- Shields a foam gasket from liquid waste in a suction head. It lies on the foam, under a manifold with open channels.
- Manifold: 55 × 116 mm. Nothing may stick out.
- 48 drain tubes of PTFE, 1.6 mm across, stand up through it: 6 × 8, at 9 mm across and 13 mm along, about the middle.
- Four steel sleeves, 5 mm across and 4 mm long, at (±18, ±39), set the gap that foam and shield share. The foam is 5 mm thick when free, and seals best squeezed by 25 to 35 %.
- DMF and piperidine from above, under vacuum.
- Tubes are changed with it in place, once the manifold is off.
- 60 a year.

PTFE foil stands up to both liquids and is soft enough to follow the foam. Its thickness is set by the gap: 0.5 mm of the 4 mm leaves 3.5 mm for foam that is 5 mm when free, a squeeze of 30 %, in the middle of the range.

The tube holes are 1.6 mm, the size of the tubes themselves, so the foil closes round each one and little waste gets past to the foam. The sleeves have 0.1 mm of room all round in holes of 5.2 mm. They must stand free, or the foil would be caught under them and the gap would grow.

The outline is 54.4 × 115.4 mm, 0.3 mm inside the manifold's edge on every side. The piece is flat, with round holes only, and is cut from foil.

The part in CadQuery (millimetres):

```python
"""Head liner. The manifold's middle lies at x = HEAD_X, y = 0, and z = 0 is the face on the foam."""

import cadquery as cq

SIDES = (-1, 1)
BLOCK_L = 116
ROWS = [(j - 3.5) * 13 for j in range(8)]
DRAIN_D = 1.6
HEAD_W = 55
HEAD_X = 51.5
HEAD_COLUMNS = [HEAD_X + 9 * (i - 2.5) for i in range(6)]
DRAINS = [(x, y) for x in HEAD_COLUMNS for y in ROWS]
HEAD_SCREWS = [(HEAD_X + s * 18, t * 39) for s in SIDES for t in SIDES]
GASKET_STOP_D = 5
LINER_T = 0.5


def head_blank(thickness, inset=0):
    return (
        cq.Workplane("XY")
        .center(HEAD_X, 0)
        .rect(HEAD_W - 2 * inset, BLOCK_L - 2 * inset)
        .extrude(thickness)
        .edges("|Z")
        .fillet(1)
    )


liner = (
    head_blank(LINER_T, 0.3)
    .faces(">Z")
    .workplane(origin=(0, 0, LINER_T))
    .pushPoints(DRAINS)
    .hole(DRAIN_D)
    .pushPoints(HEAD_SCREWS)
    .hole(GASKET_STOP_D + 0.2)
)

result = liner
```
